Design the cover that closes the back of a reducer on a robot's wrist and keeps its grease in. Take the outer face of the reducer's flange as datum. The flange is 214 mm across and 16 mm thick, with twelve M8 screws on a 196 mm circle; the same screws will hold flange and cover to a 222 mm ring behind. A ground body of 170 mm stands 24 mm out from the datum, with an O-ring in a groove 7 mm out.

Grease must go in and come out without taking the cover off. The wrist hangs at the end of the arm, so every gram counts against the payload. Damp surroundings; 300 a year.

A deep aluminium cap does this with little weight, and at 300 a year a simple sand pattern is cheap. I cast it in A356, treat it to T6, and face and bore it on the lathe.

The 170 mm bore slides over the reducer's body, so it centres the cover and gives the O-ring its sealing face. A wider recess, 215 mm across and 15 mm deep, drops over the 16 mm flange. The cover therefore clamps the flange and stays 1 mm off the ring behind.

The rim under the screw heads is 9 mm thick. Above it the outside steps in to 181 mm, which leaves 1 mm beside each 13 mm head and about 5 mm of wall round the body. The floor is 11 mm thick, enough for two M12 × 1.5 grease plugs on opposite sides, and stands 3 mm clear of the reducer.

CAD program (CadQuery, mm):

```python
"""Bend cover. z = 0 is its open edge and z points outward; the datum, the outer face of the reducer's flange, lies at z = 15."""

import math
import cadquery as cq

RUN_PLAY = 0.06
LEAD_IN = 0.5
CLEAR = {8: 9}
PLUG_M = 12
BEND_RV_OD = 214
BEND_RV_PCD = 196
BEND_RV_N = 12
BEND_RV_BODY = 170
BEND_RV_HUB_PCD = 122
FORK_RING = 111

lean = math.tan(math.radians(1.5))
rim_bore = (BEND_RV_OD + 1) / 2
body_bore = (BEND_RV_BODY + RUN_PLAY) / 2

# (radius, z): the drafted outside, then the bore with its lead-ins
profile = [
    (rim_bore + LEAD_IN, 0),
    (FORK_RING, 0),
    (FORK_RING - lean * 24, 24),
    (181 / 2, 24),
    (181 / 2 - lean * 24, 48),
    (150 / 2, 48),
    (150 / 2 - lean * 5, 53),
    (0, 53),
    (0, 42),
    (body_bore, 42),
    (body_bore, 15 + LEAD_IN),
    (body_bore + LEAD_IN, 15),
    (rim_bore, 15),
    (rim_bore, LEAD_IN),
]
blank = cq.Workplane("XZ").polyline(profile).close().revolve(360, (0, 0), (0, 1))

result = (
    blank
    # rim
    .copyWorkplane(cq.Workplane("XY", origin=(0, 0, 24)))
    .polarArray(BEND_RV_PCD / 2, 180 / BEND_RV_N, 360, BEND_RV_N)
    .hole(CLEAR[8], 10)
    # bend grease inlet and outlet
    .copyWorkplane(cq.Workplane("XY", origin=(0, 0, 53)))
    .pushPoints([(0, BEND_RV_HUB_PCD / 2), (0, -BEND_RV_HUB_PCD / 2)])
    .hole(PLUG_M, 15)
)
```
